- Place: the middle of a toy's rocking top. It lifts the top by a spring, lets it sink 1 mm, then becomes the point on which it rocks.
- Datum: the deck under it. Sizes in mm.
- Socket on the deck: bore 6.0 at the deck, 6.1 at its rim 6.4 up. In its middle stands a peg, 2.68 across at its foot and 1.6 high, which grips the spring's lowest coils from inside.
- Underside of the top's board: at 9.6 when up. It rocks 2 degrees in any direction.
- Spring: 3.2 outside, 0.3 wire, standing on the deck. It has to be 7.8 long when the top is up, to give 1.2 N.
- Assembly is upside down, so the part and its spring must not come apart or drop off the deck.
- Load: 50 N once it has landed.
- It slides dry for the toy's life.
- 30,000 a year.

The three heights settle the shape: a cup 8.6 mm tall, which leaves exactly 1 mm to the deck, with a roof 1.8 mm thick, which leaves the spring its 7.8 mm. The top of the roof is a crown of about 10 mm radius, so the board rolls on it at 2 degrees and doesn't ride on an edge.

Acetal slides dry on most plastics, and it is injection moulded, parted at the shoulder. From there the outside narrows by half a degree to the rim, in step with the socket, so the play is even along its length, just under 0.2 mm a side.

When it lands, a ring 5.66 mm outside and 3.72 mm inside carries the load: 50 / 14.3 = 3.5 MPa, which is little for acetal. The crown touches the board over a far smaller spot and may flatten a little; that is to be tested.

The bore is 3.6 mm or more, clear of the coils, except under the roof. There it closes to 3.12 mm for two wire thicknesses and grips the spring's last coils, so the pair stays together upside down, and the peg in the socket holds it to the deck.

CAD program (FreeCAD, mm):

```python
"""Pivot pin."""

import FreeCAD as App
import Part
from FreeCAD import Vector
from math import atan, cos, radians, sin, tan

RIB_DRAFT = 0.5
GRID_FOOT = 57.6
BOARD_T = 1.2
LED_BOARD_Z = GRID_FOOT - BOARD_T
PAD_DIP = 1  # of the middle, until the pivot lands on the deck
PIN_D = 5.8
PIN_BORE = 3.6
PIN_ROOF = 1.8
PIN_CROWN = 10  # radius
SPRING_D = 3.2
SPRING_WIRE = 0.3
SPRING_GRIP = 0.08  # each end coil sits this tight, in the pin and on the deck's peg, so that pin and spring stay on the upturned deck
DECK_TOP = 46.8
PIN_Z = DECK_TOP + PAD_DIP
PIN_H = LED_BOARD_Z - PIN_Z
PIN_SHOULDER = PIN_H - (PIN_D / 2)**2 / (2 * PIN_CROWN)  # where the crown begins


def lean(height, angle=RIB_DRAFT):
    return height * tan(radians(angle))


def make_pivot_pin():
    """A cup that grips the spring's upper end, with a crown for the pad to rock on. It narrows from its shoulder
    to the rim that lands on the deck. z = 0 is that rim, 1 mm above the deck while the top is up; GRID_FOOT, LED_BOARD_Z,
    DECK_TOP and PIN_Z are heights above the table under the toy."""
    rim, roof, grip = PIN_D / 2 - lean(PIN_SHOULDER), PIN_H - PIN_ROOF, (SPRING_D - SPRING_GRIP) / 2
    top = Vector(0, 0, PIN_H)
    shoulder = Vector(PIN_D / 2, 0, PIN_SHOULDER)
    outline = Part.makePolygon([
        top,
        Vector(0, 0, roof),
        Vector(grip, 0, roof),
        Vector(grip, 0, roof - 2 * SPRING_WIRE),
        Vector(PIN_BORE / 2, 0, roof - 1.4),
        Vector(PIN_BORE / 2 + lean(roof), 0, 0),
        Vector(rim, 0, 0),
        shoulder,
    ])
    # the crown is level at the pin's axis
    half_angle = atan((PIN_H - PIN_SHOULDER) / (PIN_D / 2))
    radius = PIN_D / 2 / sin(2 * half_angle)
    middle = Vector(radius * sin(half_angle), 0, PIN_H - radius * (1 - cos(half_angle)))
    crown = Part.Arc(shoulder, middle, top).toShape()
    profile = Part.Face(Part.Wire(outline.Edges + [crown]))
    return profile.revolve(Vector(0, 0, 0), Vector(0, 0, 1), 360)


result = make_pivot_pin()
Part.show(result)
```
